Between a stage's bearing plate and its motor plate, 48.5 mm apart, sits a shaft coupling. The housing joins the plates and keeps both shafts in line. Measure from the bearing plate's face and the screw axis, which is 41.5 mm above the mounting face.

- Bearing plate: 25 mm bore, M4 threads on a 25 mm square.
- Motor plate: 48 mm spigot, 2 mm long, with a 44 mm bore through it; M4 threads 22 mm to the side and 18.5 mm up and down.
- A 4 mm dowel stands 4 mm out of each plate, 32.5 mm below the axis.
- A 21 mm locknut reaches out to 9 mm. The 34 mm coupling turns from 10 to 47 mm; its clamp screws, at 16 and 41 mm, are tightened from above.
- A moulded ABS cover fits over it, 58.5 mm wide inside, narrowing to 57.5 mm at the motor. Its roof is 27.2 mm above the axis inside, falling to 26.7 mm. An M4 screw each side sits 24.25 mm from the plate and 7.5 mm below the axis.
- Load: 3.82 N m and a 1.1 kg motor.
- Quantity: 1,500 yearly.

Alignment decides this part. A 24.97 mm spigot enters the bearing plate and a 48 mm bore receives the motor plate; the dowels only set the angle. It is milled from 6061-T6 from both ends, the top and the underside, drilled and tapped from the sides, then anodised.

The coupling turns in a 44 mm bore with 5 mm to spare all round. The floor is 4.5 mm thick. M4 heads, 4 mm high, then end 8.5 mm from the plate and clear the turning coupling by 1.5 mm. The floor's 22 mm hole passes over the locknut.

Four long M4 screws run the housing's full length into the motor plate, with their heads sunk 5.5 mm at the bearing end. They go in first, since the bearing plate then covers them; the floor's screws are tightened through the motor plate's bore. A window of 35 x 34 mm in the top reaches both clamp screws.

The sides step from 57.5 to 57.2 mm to follow the cover's taper. At the step, 28.5 mm from the plate, the cover is 57.91 mm wide inside. Sides of 57.9 mm would leave 0.01 mm in all and the cover could jam, since a moulding this wide varies by 0.1 mm or more. At 57.5 mm there is 0.2 mm each side, and at the motor end 0.15 mm. A 34 x 48 mm pocket underneath removes about 70 g and leaves 3 mm below the bore.

CAD program (CadQuery, mm):

```python
"""Coupling housing. x = 0 is the bearing plate's face, with the motor toward -x; z = 0 is the mounting face, 41.5 below the screw axis."""

import cadquery as cq

CLEAR = {3: 3.4, 4: 4.5, 5: 5.5}
COUNTERBORE = {4: 7.5, 5: 9.5}
LEAD_IN = 0.3
BORE_LEAD_IN = 0.5
FIT_PLAY = 0.03  # comes off the diameter of spigots and sliding parts
REAM_STOCK, REAM_RUN_OUT = 0.2, 1.0
DOWEL_D = 4
DOWEL_L = 10
DOWEL_PLAY = 0.05

AXIS_Z = 41.5
SHOULDER_D = 25
SPIGOT_L, SPIGOT_RELIEF = 2, 0.5
HOUSING_SCREW = 12.5
CLOCK_Z, CLOCK_DEPTH = 9, 6  # a dowel clocks each round spigot of the motor mount
HOUSING_L, HOUSING_BOTTOM, HOUSING_TOP, HOUSING_R = 48.5, 0.8, 67.9, 2
HOUSING_HALF, HOUSING_NOSE_HALF, HOUSING_STEP = 28.75, 28.6, 28.5  # the tapered cover clears the step by 0.2 each side
HOUSING_FLOOR, HOUSING_BORE, HOUSING_FLOOR_BORE, MOTOR_SPIGOT_D = 4.5, 44, 22, 48  # the screw heads on the floor stay clear of the coupling
WINDOW_X, WINDOW_L, WINDOW_W, POCKET_R = -28, 35, 34, 5.5
POCKET_L, POCKET_W, POCKET_TOP = 34, 48, 16.5
TIE_Y, TIE_Z, TIE_SEAT = 22, 18.5, 5.5
COVER_SCREW_Z = 34
COVER_SCREW_D, COVER_SCREW_DEPTH = 4, 10


def housing_block(half, length):
    return (
        cq.Workplane("YZ", origin=(0, 0, (HOUSING_BOTTOM + HOUSING_TOP) / 2))
        .rect(2 * half, HOUSING_TOP - HOUSING_BOTTOM)
        .extrude(-length)
        .edges("|X")
        .fillet(HOUSING_R)
    )


def pocket(x, z, length, width, height):
    return (
        cq.Workplane("XY", origin=(x, 0, z))
        .rect(length, width)
        .extrude(height)
        .edges("|Z")
        .fillet(POCKET_R)
    )


spigot = (
    cq.Workplane("YZ", origin=(0, 0, AXIS_Z))
    .circle((SHOULDER_D - FIT_PLAY) / 2)
    .extrude(SPIGOT_L)
    .faces(">X")
    .edges()
    .chamfer(BORE_LEAD_IN)
)

# the stepped bore, as (x, radius) from the motor's end
bore = (
    cq.Workplane("XY", origin=(0, 0, AXIS_Z))
    .polyline([
        (-HOUSING_L, 0),
        (-HOUSING_L, MOTOR_SPIGOT_D / 2 + BORE_LEAD_IN),
        (-HOUSING_L + BORE_LEAD_IN, MOTOR_SPIGOT_D / 2),
        (-HOUSING_L + SPIGOT_L + SPIGOT_RELIEF, MOTOR_SPIGOT_D / 2),
        (-HOUSING_L + SPIGOT_L + SPIGOT_RELIEF, HOUSING_BORE / 2),
        (-HOUSING_FLOOR, HOUSING_BORE / 2),
        (-HOUSING_FLOOR, HOUSING_FLOOR_BORE / 2),
        (SPIGOT_L, HOUSING_FLOOR_BORE / 2),
        (SPIGOT_L, 0),
    ])
    .close()
    .revolve(360, (0, 0, 0), (1, 0, 0))
)

housing = (
    housing_block(HOUSING_NOSE_HALF, HOUSING_L)
    .union(housing_block(HOUSING_HALF, HOUSING_STEP))
    .union(spigot)
    .cut(bore)
    .cut(pocket(WINDOW_X, AXIS_Z, WINDOW_L, WINDOW_W, HOUSING_TOP))
    .cut(pocket(-HOUSING_L / 2, 0, POCKET_L, POCKET_W, POCKET_TOP))
)

# floor screws, then tie screws with their seats
housing = (
    housing.copyWorkplane(cq.Workplane("YZ", origin=(0, 0, AXIS_Z)))
    .rarray(2 * HOUSING_SCREW, 2 * HOUSING_SCREW, 2, 2)
    .hole(CLEAR[4], HOUSING_FLOOR)
    .rarray(2 * TIE_Y, 2 * TIE_Z, 2, 2)
    .hole(CLEAR[4], HOUSING_L)
    .rarray(2 * TIE_Y, 2 * TIE_Z, 2, 2)
    .cskHole(COUNTERBORE[4], COUNTERBORE[4] + 2 * LEAD_IN, 90, TIE_SEAT)
)

# reamed dowel holes in both ends
dowel_hole_d = DOWEL_D + DOWEL_PLAY
dowel_hole_depth = DOWEL_L - CLOCK_DEPTH + 0.5
for plane, x in (("ZY", -HOUSING_L), ("YZ", 0)):
    housing = (
        housing.copyWorkplane(cq.Workplane(plane, origin=(x, 0, CLOCK_Z)))
        .pushPoints([(0, 0)])
        .cskHole(dowel_hole_d, dowel_hole_d + 2 * LEAD_IN, 90, dowel_hole_depth)
        .pushPoints([(0, 0)])
        .hole(dowel_hole_d - REAM_STOCK, dowel_hole_depth + REAM_RUN_OUT)
    )

# tapped cover holes in both sides
for plane, y in (("XZ", -HOUSING_HALF), ("ZX", HOUSING_HALF)):
    housing = (
        housing.copyWorkplane(cq.Workplane(plane, origin=(-HOUSING_L / 2, y, COVER_SCREW_Z)))
        .pushPoints([(0, 0)])
        .cskHole(COVER_SCREW_D, COVER_SCREW_D + 2 * LEAD_IN, 90, COVER_SCREW_DEPTH)
    )

result = housing
```
